A pipetting robot drops its used plastic tips into an open bin, and the user lifts the bin out to empty it. Design that bin.

It stands in a pocket in the deck: 127.5 x 317.5 mm, 5 mm deep, corners R6. The pocket alone holds it in place, and it must lift straight out without tools. Other labware begins 105 mm to the left of the pocket's centre. The lowest moving tip passes 174 mm above the pocket's floor, so stay well below that.

It should hold at least 2.5 litres and give the fingers something to grip. Wet tips drip, so it may not leak or have seams. It is wiped with 70% ethanol. Its only load is the tips. We need 150 a year.

A seamless, light tray in modest numbers points to thermoforming over a single-sided form. Polypropylene withstands ethanol and survives being dropped. The 3 mm sheet thins to about 1.5 mm in the finished walls.

The bin is 80 mm deep, which leaves 94 mm below the passing tips. The middle of its height measures 130 x 320 mm outside, so it holds about 127 x 317 x 78 mm, or 3.1 litres.

All walls lean 3°, so that the part leaves its form. The same draft helps at the deck: the base is 125.8 x 315.8 mm and finds the pocket easily, with about 0.6 mm of play a side at the pocket's mouth.

Corners have 6 mm radii, against thin spots and for wiping. A flat brim, 154 x 344 mm, stiffens the mouth and stands out about 10 mm for the fingers. It ends 77 mm from the centre, clear of the labware.

The model, in CadQuery:

```python
"""Waste bin."""

from math import radians, tan
import cadquery as cq

HOUSING_DRAFT, BRIM_R = 3, 3
BIN = (130, 320, 80)
BIN_T = 1.5
BIN_R = 6
BIN_RIM = 12


def drawn_form(size, radius, brim, wall, inset):
    """The outside of a thermoformed box that stands on its brim, or the face that lies inset under it."""
    *sides, height = size
    brim_top = wall - inset
    form = (
        cq.Workplane("XY")
        .rect(*[side + height * tan(radians(HOUSING_DRAFT)) - 2 * inset for side in sides])
        .extrude(height - inset, taper=HOUSING_DRAFT)
        .edges("not <Z")
        .fillet(radius - inset)
    )
    plate = (
        cq.Workplane("XY", origin=(0, 0, -8 * inset))
        .rect(*[side + 2 * brim + 8 * inset for side in sides])
        .extrude(brim_top + 8 * inset)
    )
    # the foot of the walls, inside the brim's outer edges
    x, y = [(side + brim) / 2 for side in sides]
    foot = cq.selectors.BoxSelector((-x, -y, brim_top - 0.1), (x, y, brim_top + 0.1))
    return form.union(plate).edges(foot).fillet(BRIM_R + inset)


def bin_form(inset):
    return drawn_form(BIN, BIN_R, BIN_RIM, BIN_T, inset)


result = bin_form(0).cut(bin_form(BIN_T))
```
